Line on a trout fly reel is wound on this part, whose rear face is the datum. A front flange bored 20.8 mm seats 18.5 mm up, with seven 1.4 mm pins on a 27.2 mm circle reaching 3.5 mm below that seat; a 9 mm bearing sleeve enters 16 mm from behind, on a 5.95 mm spindle that passes right through; and on the top face, 21.5 mm up, a latch lever turns on an M2.5 screw 5.5 mm long, 7 mm from the axis, while 7 mm out on the other side its stud moves 2.1 mm, with a 3.85 mm shank 0.7 mm deep and a 3 mm tail 3.7 mm deep, against a 3 mm coil spring 5.2 mm long. The frame's bore is 68.4 mm, 33 cm³ of line must fit with 3 mm of rim showing, the line pulls 30 N, weight matters, and 300 wet-fished reels a year need one.

Core and rear flange are one turning in 6061-T6 bar, anodised. With the front flange separate, the line space is open to the tool.

The flange is 67.8 mm across, 0.3 mm inside the frame, and thickens from 1.5 mm at the rim to 2.3 mm at the core. A 31 mm core leaves about 37 cm³ and keeps 1.2 mm of metal outside the pin holes. Hollowing it from behind, between 14 and 28 mm diameter and 11.5 mm deep, saves 5.3 cm³ or 14 g. It leaves a 1.5 mm outer wall and a solid top for pins and latch.

The 20.75 mm boss locates the front flange. Its face has the tapped hole for the lever's screw. Opposite is a slot 4.1 mm wide and 0.9 mm deep, whose ends stop the stud's shank; a longer pocket through it, 3.3 mm wide and 3.9 mm deep, holds the spring and the stud's tail.

CAD program (FreeCAD, mm):

```python
"""Drum."""

from math import radians, sin, sqrt, tan
import FreeCAD as App
import Part
from FreeCAD import Vector

FACE_Z = 28  # from the outside of the frame's back to the inner edge of the frame's front ring
BACK_T = 2
COLLAR_T = 1
WHEEL_W = 5
SLEEVE_D = 9
SEAT_L = 17
SPOOL_D = 67.8
CROWN = 1
FACE_BREAK = 0.2
BOSS_D = 20.8
BOSS_H = 0.5
RING_D, PIN_CIRCLE_D, LINE_DEPTH = 19.6, 27.2, 0.2  # one fine line rings the boss
EYE_D, EYE_BREAK = 6.3, 0.7
CORE_D, CORE_R, ROOT_T, RIM_T, BREAK = 31, 1, 2.3, 1.5, 0.3
HUB_D, RECESS_D, RECESS_DEPTH = 14, 28, 11.5  # the core is hollowed from behind
PINS = 7
PIN_D = 1.4
PIN_HOLE_L = 4.5
FLANGE_PLAY = 0.05
SCREW_D = 2.5
SCREW_PITCH = 0.45
TAP_L, TAP_DRILL_L = 6.5, 8.5
LATCH_X = 7
LATCH_SWING = 8.5
STUD_SHANK_D = 3.85
STOP_W, STOP_DEPTH, POCKET_DEPTH = 4.1, 0.9, 3.9
POCKET_W, POCKET_L = 3.3, 4.1
WHEEL_Z = BACK_T + COLLAR_T
DRUM_Z = WHEEL_Z + WHEEL_W
CROWN_Z = FACE_Z + CROWN
BOSS_Z = CROWN_Z + BOSS_H
DRUM_SEAT = FACE_Z - RIM_T - DRUM_Z
DRUM_H = BOSS_Z - DRUM_Z
STROKE = 4 * LATCH_X * sin(radians(LATCH_SWING / 2))
STOP_FROM = (STOP_W - STUD_SHANK_D) / 2
STOP_TO = STROKE + (sqrt(STUD_SHANK_D**2 - POCKET_W**2) - sqrt(STOP_W**2 - POCKET_W**2)) / 2  # the shank meets the pocket's mouth


def turned(points):
    """The solid that a closed outline of (radius, z) points sweeps around the z axis."""
    outline = Part.makePolygon([Vector(x, 0, z) for x, z in points])
    return Part.Face(outline).revolve(Vector(0, 0, 0), Vector(0, 0, 1), 360)


def tapped_hole():
    """The blind hole below z = 0 that takes an M2.5 screw."""
    r = (SCREW_D - SCREW_PITCH) / 2
    return turned([
        (0, 0), (0, -TAP_DRILL_L - r / tan(radians(59))), (r, -TAP_DRILL_L), (r, -TAP_L),
        (SCREW_D / 2, -TAP_L), (SCREW_D / 2, 0), (0, 0),
    ])


rim, core, boss = SPOOL_D / 2, CORE_D / 2, (BOSS_D - FLANGE_PLAY) / 2
sleeve, eye, ring = SLEEVE_D / 2, EYE_D / 2, RING_D / 2
slope = Vector(core - rim, 0, ROOT_T - RIM_T).normalize() * BREAK  # the rim's break, measured along the flange
drum = turned([
    (sleeve + BREAK, 0), (rim - BREAK, 0), (rim, BREAK), (rim, RIM_T - BREAK), (rim + slope.x, RIM_T + slope.z),
    (core, ROOT_T), (core, DRUM_SEAT), (boss, DRUM_SEAT),
    (boss, DRUM_H - FACE_BREAK), (boss - FACE_BREAK, DRUM_H),
    (ring + LINE_DEPTH, DRUM_H), (ring, DRUM_H - LINE_DEPTH), (ring - LINE_DEPTH, DRUM_H),
    (eye + EYE_BREAK, DRUM_H), (eye, DRUM_H - EYE_BREAK), (eye, SEAT_L), (sleeve, SEAT_L),
    (sleeve, BREAK), (sleeve + BREAK, 0),
])
root = [e for e in drum.Edges if isinstance(e.Curve, Part.Circle) and abs(e.Curve.Center.z - ROOT_T) < 1e-6]
drum = drum.makeFillet(CORE_R, root)

recess = Part.makeCylinder(RECESS_D / 2, RECESS_DEPTH).cut(Part.makeCylinder(HUB_D / 2, RECESS_DEPTH))
drum = drum.cut(recess)
for i in range(PINS):
    pin_hole = Part.makeCylinder(PIN_D / 2, PIN_HOLE_L, Vector(PIN_CIRCLE_D / 2, 0, DRUM_SEAT - PIN_HOLE_L))
    pin_hole.rotate(Vector(0, 0, 0), Vector(0, 0, 1), -90 + i * 360 / PINS)
    drum = drum.cut(pin_hole)
drum = drum.cut(tapped_hole().translated(Vector(-LATCH_X, 0, DRUM_H)))

for start, end, width, depth in ((0, POCKET_L, POCKET_W, POCKET_DEPTH), (STOP_FROM, STOP_TO, STOP_W, STOP_DEPTH)):
    r = width / 2
    slot = Part.Wire([
        Part.LineSegment(Vector(start, -r, 0), Vector(end, -r, 0)).toShape(),
        Part.Arc(Vector(end, -r, 0), Vector(end + r, 0, 0), Vector(end, r, 0)).toShape(),
        Part.LineSegment(Vector(end, r, 0), Vector(start, r, 0)).toShape(),
        Part.Arc(Vector(start, r, 0), Vector(start - r, 0, 0), Vector(start, -r, 0)).toShape(),
    ])
    pocket = Part.Face(slot).extrude(Vector(0, 0, -depth))
    pocket.Placement = App.Placement(
        Vector(LATCH_X, 0, DRUM_H),
        App.Rotation(Vector(0, 0, 1), 90 + LATCH_SWING / 2),  # x runs the way that the stud is pushed
    )
    drum = drum.cut(pocket)

result = drum
Part.show(result)
```
